To keep a motorcycle passenger's heel off the rear wheel, 50,000 guards a year are to be fixed to a straight, round steel leg, 16 mm thick, that leans 7° rearwards from upright. Measured from the lower end of the leg's straight length, of which 130 mm is free, the shoe's sole is 20 mm up; the guard starts below the sole, reaches 80 mm up at the leg and at least 125 mm rearwards from the leg's axis, and takes a 200 N inward shove at its far end. A folded, rubber-covered footrest lies alongside with its flank 7.3 mm outboard of the leg's centre plane, and if pushed further in it should land on the guard within about 1 to 2°, in all weathers.

A closed loop needs no free end near the shoe, so I bend one S355 bar to a hairpin, with both ends on the leg, 88 mm apart.

The shove sets the thickness. It acts 127.5 mm from the roots: 25.5 N m. With 60 % on the shorter lower arm, a 10 mm bar sees 156 MPa; an 8 mm one would see about 305 MPa, too near yield. A 10 mm bar in the leg's plane also leaves some 2.3 mm to the folded footrest, so the rubber lands on it after a small overtravel.

The lower arm leaves the leg at a right angle. A single cold bend of 158° at 20 mm radius turns the bar back up to the leg, and the loop reaches 140 mm from the leg's axis. Both ends are notched to the 16 mm bar, for a close gap all round the weld.

The part in OpenSCAD (millimetres):

```openscad
// Guard rod.
//
// The origin is on the leg's axis, 8 mm above the lower end of the leg's straight length.
// z runs up along the leg, and x rearwards, square to it.

$fn = 96;

bar_d = 16;
short_run = 172.5;
rod_d = 10;
rod_r = 20;
rod_angle = 158;
rod_reach = 115.5;
eps = 0.01;

// Unit vector in the guard's plane, leaning from the leg's axis toward +x.
function lean(angle) = [sin(angle), cos(angle)];

rod_way = lean(90 - rod_angle);
rod_turn = [rod_reach, rod_r] + lean(180 - rod_angle) * rod_r;
rod_run = -rod_turn.x / rod_way.x;

module rod() {
    // lower run, square to the leg
    rotate([0, 90, 0])
        cylinder(d = rod_d, h = rod_reach + eps);

    rotate([90, 0, 0]) {
        // bend
        translate([rod_reach, rod_r, 0])
            rotate(-90)
                rotate_extrude(angle = rod_angle)
                    translate([rod_r, 0])
                        circle(d = rod_d);

        // upper run, back to the leg
        translate([rod_turn.x, rod_turn.y, 0])
            rotate(rod_angle - 90)
                translate([0, -eps, 0])
                    rotate([-90, 0, 0])
                        cylinder(d = rod_d, h = rod_run + eps);
    }
}

module short_leg() {
    cylinder(d = bar_d, h = 2 * short_run, center = true);
}

// both ends notched to the leg
difference() {
    rod();
    short_leg();
}
```
